Under the hub of a 3 kg six-rotor drone, one level plate joins the hub to two landing legs and a battery hanger; 300 are needed a year. Measured from its centre, with x toward one leg, six M3 screws on an 80 mm radius, the first on x and then every 60°, hold the hub 5 mm above it, and four M3 posts at (±44, 0) and (0, ±35) carry the hanger below. Each leg has two upright plates 2.5 mm thick, centred at y = ±18.75, whose 7 mm long tabs enter from below at x = 36, 49 and 62 on one side and the same distances on the other. The hanger's own plate, 20 mm lower, has tabs in the same uprights, and its screws clamp them up against this plate. Each leg brings 15 N and a moment of 2.1 N m when the drone stands on a slippery floor, and the hanger pulls with 33 N in flight, in dry outdoor use.

The plate has to take a moment from each leg and pass it to six screws, so I keep it one flat piece, routed from 2.5 mm black G10 glass-epoxy.

Six lobes follow the screws. Each is 50 mm wide up to its shoulders, then tapers to a rounded end at 88 mm radius, 8 mm beyond the screw centre. Corners of 10 mm radius blend one lobe into the next.

The twelve tab slots are 7.1 mm long for 7 mm tabs. That small play matters, because the three tabs in a row, together with the hanger's tabs below them, hold the leg against tilting. The slots are 2.8 mm wide for 2.5 mm sheet. Their corners are notched sideways, so a tab bears on the full end of its slot and not on a cutter radius.

Windows lighten the middle and the lobes. The four lobes without legs get an extra window each; in the two leg lobes that place holds the screw of a hanger post.

The model, in build123d:

```python
"""Gear plate."""

from build123d import *

THICK = 2.5
WINDOW_R = 1.5
HUB_TAB = 7
THICK_PLAY = 0.3
ROW_PLAY = 0.1  # along the slots, whose tabs enter several in a row
THICK_SLOT = THICK + THICK_PLAY
RELIEF_R = 0.8  # notches in the slots' corners let flat bear on flat
SCREW_HOLE = 3.2
CHANNEL = 35  # between the two plates of a leg
ARM_COUNT = 6
ARM_ANGLES = [360 / ARM_COUNT * k for k in range(ARM_COUNT)]
GAP_ANGLE = 180 / ARM_COUNT  # midway between two arms
POST_R = 80
DECK_BORE = 5
DECK_STAR_WINDOW = [(7, 0), (29, -12), (29, 12)]
GEAR_LOBE, GEAR_HALF, GEAR_SHOULDER, GEAR_TIP_HALF, GEAR_BLEND = 88, 25, 73, 15, 10
GEAR_TIP_WINDOW = [(60, -11), (75, 0), (60, 11)]
GEAR_ROOT_WINDOW = [(41, -10), (54, -10), (54, 10), (41, 10)]
SADDLE_POSTS = [(44, 0), (0, 35), (-44, 0), (0, -35)]
LEG_TOP_TABS = [36, 49, 62]


def flipped(points):
    return [(x, -y) for x, y in points]


def windows(*outlines):
    """Windows with round corners, one for each list of corner points."""
    with BuildSketch() as sketch:
        for corners in outlines:
            with BuildLine():
                FilletPolyline(*corners, radius=WINDOW_R, close=True)
            make_face()
    return sketch.sketch


def root_slot():
    """A slot of a leg's root. Its corners are notched sideways, so that the tab bears on the whole of each end."""
    length = HUB_TAB + ROW_PLAY
    with BuildSketch() as sketch:
        Rectangle(length, THICK_SLOT)
        with GridLocations(length - 2 * RELIEF_R, THICK_SLOT, 2, 2):
            Circle(RELIEF_R)
    return sketch.sketch


lobe = [(GEAR_SHOULDER, GEAR_HALF), (GEAR_LOBE, GEAR_TIP_HALF)]
with BuildPart() as plate:
    with BuildSketch() as outline:
        with PolarLocations(0, ARM_COUNT):
            Polygon((0, -GEAR_HALF), *flipped(lobe), *lobe[::-1], (0, GEAR_HALF), align=None)
        fillet(outline.vertices(), GEAR_BLEND)
    extrude(amount=THICK)
    with BuildSketch():
        with PolarLocations(0, ARM_COUNT, GAP_ANGLE):
            add(windows(DECK_STAR_WINDOW))
        with PolarLocations(0, ARM_COUNT):
            add(windows(GEAR_TIP_WINDOW))
        with Locations([Rot(0, 0, a) for a in ARM_ANGLES if a % 180]):
            add(windows(GEAR_ROOT_WINDOW))
        for tab_r in LEG_TOP_TABS:
            with GridLocations(2 * tab_r, CHANNEL + THICK, 2, 2):
                add(root_slot())
    extrude(amount=THICK, dir=(0, 0, 1), mode=Mode.SUBTRACT)
    Hole(DECK_BORE / 2)
    with PolarLocations(POST_R, ARM_COUNT):
        Hole(SCREW_HOLE / 2)
    with Locations(SADDLE_POSTS):
        Hole(SCREW_HOLE / 2)

result = plate.part
```
